A toy's handset needs a whip aerial for 27 or 40 MHz that a child can bend aside without spoiling it.

Datum: the whip's foot, with z up along it. From z = 0 to 3.4 a terminal is crimped on the conductor; its barrel suits a 0.8 mm core. The handset's boss encloses the whip up to z = 10.6 in a straight bore of 2.1 mm, which must also pass a soft sleeve, 2 mm outside and 0.8 mm inside. At the far end a plastic tip is moulded on over the last 5 mm, and a child must not be able to pull it off.

The brand wants the whip to stand some 100 mm or more out of the handset and to lean over in a gentle curve. It lives indoors and gets handled with damp hands. 120,000 a year.

Bending without a kink calls for spring wire, and damp hands for stainless, so this is hard-drawn 304, 0.8 mm thick to suit the terminal and the sleeve.

About 106 mm stands free of the boss. Taking 1,300 MPa as the wire's limit, it takes a set where it is bent tighter than a radius of 190,000 x 0.4 / 1,300, about 58 mm. The formula for small deflections, σL² / (3E x 0.4 mm) = 1,300 x 106² / (3 x 190,000 x 0.4), would let its end go 64 mm aside, but that is too far over for it to hold. For a straight cantilever with L / R = 106 / 58 = 1.8 at its root, the large-deflection solution gives 0.52L: the end can be pushed about 55 mm aside before the wire takes a set.

The first 26 mm are straight, so the curve starts well clear of the boss. Then it bends through 24° at a radius of 60 mm, gentle enough for the sleeve to be threaded over, and runs on straight for 66 mm. One bend in one plane is a single setting on a wire bender.

The far end is headed to 1.4 mm across and 0.6 mm thick. Plastic moulded round it can't slide off as it could from a plain wire.

The model, in OpenSCAD:

```openscad
// Aerial. A springy whip; its end is headed, so that the tip which is moulded over it can't be pulled off.

$fn = 96;

aerial_root = 26;
aerial_bend = 24;
aerial_bend_r = 60;
aerial_run = 66;
aerial_wire = 0.8;
aerial_head = [1.4, 0.6];  // diameter, length
eps = 0.01;

aerial_knee = [aerial_bend_r * (1 - cos(aerial_bend)), 0, aerial_root + aerial_bend_r * sin(aerial_bend)];

// A round section along the aerial, ending inside the head.
module aerial_line(d) {
    cylinder(d = d, h = aerial_root + eps);

    translate([aerial_bend_r, 0, aerial_root])
        rotate([90, 0, 180])
            rotate_extrude(angle = aerial_bend, $fn = 720)
                translate([aerial_bend_r, 0])
                    circle(d = d, $fn = 96);

    translate(aerial_knee)
        rotate([0, aerial_bend, 0])
            translate([0, 0, -eps])
                cylinder(d = d, h = aerial_run - aerial_head[1] / 2 + eps);
}

union() {
    aerial_line(aerial_wire);

    translate(aerial_knee)
        rotate([0, aerial_bend, 0])
            translate([0, 0, aerial_run - aerial_head[1]])
                cylinder(d = aerial_head[0], h = aerial_head[1]);
}
```
